Three posts hold a brake's fixed plate at a set distance from its electromagnet. A friction disc and a moving steel armature work between the two.
- The magnet's face is the datum. In front of it lie, in turn, an air gap of 0.15 mm, the armature of 4.8 mm, the disc of 5 mm and the fixed plate.
- The air gap must hold to 0.03 mm over all parts together.
- The posts stand on a 101.5 mm circle. The disc, 93.5 mm across, turns inside them.
- A steel M4 screw runs through a 4.5 mm hole in the magnet and through each post, and clamps it with about 2 kN.
- The armature slides along the posts and pushes each sideways with 72 N. Its notches will be cut to suit.
- The posts must not add to the little flux that the screws lead to the fixed plate.
- 24,000 a year.

Flux that crossed to the fixed plate would be lost to the pull, and it would draw the armature sideways against the posts. The screws already lead a little across, and posts of plain steel would add to it. Stainless 303 is practically non-magnetic, turns freely and needs no plating that could alter the length.

The length is the sum of what lies between the faces: 0.15 + 4.8 + 5 = 9.95 mm. After parting from the bar, each post is turned round and faced to this length, since it sets the air gap directly.

The disc leaves 4 mm from the post's centre. A diameter of 7 mm uses 3.5 of that and keeps 0.5 mm clear. Round a 4.2 mm bore for the screw it leaves a 1.4 mm wall. With 0.3 mm chamfers on the outer edges, 16 mm² bears round the magnet's hole, so 2 kN gives about 120 MPa.

The model, in FreeCAD:

```python
"""Brake spacer."""

import FreeCAD as App
import Part
from FreeCAD import Vector

AIR_GAP = 0.15
ARMATURE_T = 4.8
DISC_T = 5
SPACER_D = 7
SPACER_L = AIR_GAP + ARMATURE_T + DISC_T
SPACER_BORE, SPACER_CHAMFER = 4.2, 0.3

spacer = Part.makeCylinder(SPACER_D / 2, SPACER_L)
rims = [e for e in spacer.Edges if isinstance(e.Curve, Part.Circle)]
spacer = spacer.makeChamfer(SPACER_CHAMFER, rims)
spacer = spacer.cut(Part.makeCylinder(SPACER_BORE / 2, SPACER_L))

result = spacer
Part.show(result)
```
